House a drone's removable battery, less its lid. Coordinates in mm: x aft, y right, z up.

The bay has its floor at z 10, its roof at z 26.4 and stops at x −9.2. Its tail doorway ends at x 64.5 and is 33.5 wide, or 40 wide above z 14.8. Behind the doorway's edges, catches start at x 63.25, outside y ±20.05.

Inside go a pouch cell of 60 x 30 x 12 and a charge board of 16.5 x 29.6 x 1, underside at z 18.8. At the front the board carries a power socket (10.2 x 5.2, centred at y −6.5) and a USB-C socket (y 8.3); USB-C needs an opening 9.4 wide. The lid closes at z 25.15.

Plugging in pushes the board rearward with 30 N, which the soft cell mustn't feel. The battery is pulled out by two fingers, must hold in a 10 g knock (about 5 N), and mustn't fit upside down. The charger gets warm. 100,000 a year.

The battery has to lock, release and key itself, and moulding the latches onto the case does all three without extra parts. ABS is tough enough to flex.

The box is 81 x 33.2 mm with 1.1 mm walls. A latch runs along each side from x 50, 2.3 mm thick at the root and thinner toward the barb. The barb hooks 0.7 mm behind its catch. Bending it clear strains the root by about 1.5 x 2.3 x 0.7 / 13² = 1.4%. The case wall stops the latch if it is squeezed too far, and an ear at its end gives the grip. The latches sit above z 15.2, so an upside-down battery meets the narrow part of the doorway.

Ledges carry the board. A fence across the tray, 0.2 mm behind it, takes the plugging force before the cell does. Both sockets have openings in the front wall, open at the top for the mould. Eight slots under the board let heat out.

CAD program (CadQuery, mm):

```python
"""Battery tray."""

import math
import cadquery as cq

SIDES = (-1, 1)
WALL, THIN, RIB = 1.1, 1, 1  # THIN: the belly's wall and the battery's lid
RIB_DRAFT, SHUT_DRAFT = 0.8, 3  # SHUT_DRAFT: the edges of notches, where the mould's halves shut on each other
COVE, ROOT = 0.5, 0.3  # radii in the corners between walls, and at the roots of ribs and bosses
DECK_Z = 26.4
PLAY = 0.25
BELLY_Z = 9
SOLE_Z = BELLY_Z + THIN
PACK_X, PACK_Y, PACK_Z = (-9, 72), 16.6, (SOLE_Z + 0.1, DECK_Z - PLAY)
LID_Z = PACK_Z[1] - THIN
CELL_X = (10.5, 70.5)
CHARGER_X, CHARGER_Y, CHARGER_Z = (-7.7, 8.8), 14.8, 18.8
XT30_Y = -6.5
XT30_W = 10.2
USB_Y = 8.3
USB_W = 9.4
LATCH_X = (50, 73.5)
LATCH_Y = (18.3, 19.9)
LATCH_Z = 15.2
LATCH_ROOT = 2.3
BARB_X, BARB_H, PAD_X, PAD_OUT, EAR_H = (60.2, 63), 0.85, (65, 67), 0.6, 1.9


def tan(degrees):
    return math.tan(math.radians(degrees))


def prism(plan, z0, z1, draft):
    """The plan at height z0, drawn to z1 and narrowing that way."""
    solid = plan.extrude(abs(z1 - z0), taper=draft)
    if z1 < z0:
        solid = solid.mirror("XY")
    return solid.translate((0, 0, z0))


def rib(xs, ys, z0, z1, draft=RIB_DRAFT):
    """A rib that stands on z0 and has these sizes at its tip, z1."""
    grow = abs(z1 - z0) * tan(draft)
    (x0, x1), (y0, y1) = sorted(xs), sorted(ys)
    plan = cq.Workplane("XY").moveTo((x0 + x1) / 2, (y0 + y1) / 2).rect(x1 - x0 + 2 * grow, y1 - y0 + 2 * grow)
    return prism(plan, z0, z1, draft)


def across(middle):
    """The two faces of a rib."""
    return middle - RIB / 2, middle + RIB / 2


def pack_body(inset=0):
    """The battery's tray as a solid, before its lower edges are broken."""
    plan = (
        cq.Sketch()
        .rect(PACK_X[1] - PACK_X[0] - 2 * inset, 2 * (PACK_Y - inset))
        .vertices()
        .fillet(1.6 - 0.7 * inset)
    )
    base = cq.Workplane("XY", origin=(sum(PACK_X) / 2, 0, 0)).placeSketch(plan)
    return prism(base, LID_Z, PACK_Z[0] + inset, RIB_DRAFT)


def pack_notches():
    """Openings for the XT30 socket and the USB-C socket."""
    xs, top = (PACK_X[0] - 1, PACK_X[0] + 1.3), CHARGER_Z + 1
    return [rib(xs, (y - w / 2, y + w / 2), LID_Z + 1, top - 0.05, SHUT_DRAFT) for y, w in ((XT30_Y, XT30_W + 0.2), (USB_Y, USB_W + 0.0))]


def charger_vents():
    return (
        cq.Workplane("XY", origin=(sum(CHARGER_X) / 2, 0, PACK_Z[0]))
        .rarray(3.2, 12, 4, 2)
        .slot2D(9, 1.4, 90)
        .extrude(WALL)
    )


def latch_plan(side):
    """A latch seen from above: its root, the tapered arm with the barb, the finger pad and the ear."""
    (root, tip), (inner, outer), pad = LATCH_X, LATCH_Y, LATCH_Y[1] + PAD_OUT
    outside = [(root - 2, PACK_Y - 0.7), (root - 2, outer - 0.8), (root - 1.2, outer), (BARB_X[0], outer), (BARB_X[1] - 0.7, outer + BARB_H), (BARB_X[1], outer + BARB_H), (BARB_X[1], outer),
               (PAD_X[0], outer), (PAD_X[1], pad), (tip - 1.9, pad), (tip - 1.5, pad + EAR_H), (tip, pad + EAR_H)]
    inside = [(tip, inner + PAD_OUT), (PAD_X[1] + 0.2, inner + PAD_OUT), (PAD_X[0] + 0.2, inner), (BARB_X[1], inner), (root + 0.3, outer - LATCH_ROOT),
              (root, outer - LATCH_ROOT - 0.3), (root, PACK_Y - 0.7)]
    return [(x, side * y) for x, y in outside + inside]


def latch(side):
    """A drafted latch; its hollow corners are sharp on the +y side and rounded towards the tip on the other."""
    points = latch_plan(side)
    if side < 0:
        return prism(cq.Workplane("XY").polyline(points).close(), LID_Z, LATCH_Z, RIB_DRAFT)
    height = LID_Z - LATCH_Z
    top = cq.Wire.makePolygon([cq.Vector(x, y, LID_Z) for x, y in reversed(points)], close=True)
    low = top.offset2D(-height * tan(RIB_DRAFT), "intersection")[0].translate(cq.Vector(0, 0, -height))
    return cq.Workplane(obj=cq.Solid.makeLoft([top, low]))


bottom = PACK_Z[0]
floor = bottom + WALL / 2

# The chamfer leads the tray over the doorway's sill
pack = pack_body().faces("<Z").edges().chamfer(0.8)
pack = pack.cut(pack_body(WALL).faces("<Z").edges().fillet(COVE))

# Ledges under the board, and the fence that keeps the plug's push off the cell
ribs = rib((CHARGER_X[1] + 0.2, CELL_X[0] - 0.3), (0.7 - PACK_Y, PACK_Y - 0.7), floor + 0.2, CHARGER_Z + 2)
for side in SIDES:
    for x in (CHARGER_X[0] + 2, CHARGER_X[1] - 3):
        ribs = ribs.union(rib(across(x), (side * (CHARGER_Y - 1), side * (PACK_Y - 0.7)), floor + 0.2, CHARGER_Z))


def at_root(edge):
    """Whether the edge runs where a rib meets the floor or a wall."""
    middle = cq.Vertex.makeVertex(*edge.positionAt(0.5).toTuple())
    return all(middle.distance(body.val()) < 1e-3 for body in (pack, ribs))


tray = pack.union(ribs).edges().filter(at_root).fillet(ROOT)
for side in SIDES:
    tray = tray.union(latch(side))
for notch in pack_notches():
    tray = tray.cut(notch)
tray = tray.cut(charger_vents())

result = tray
```
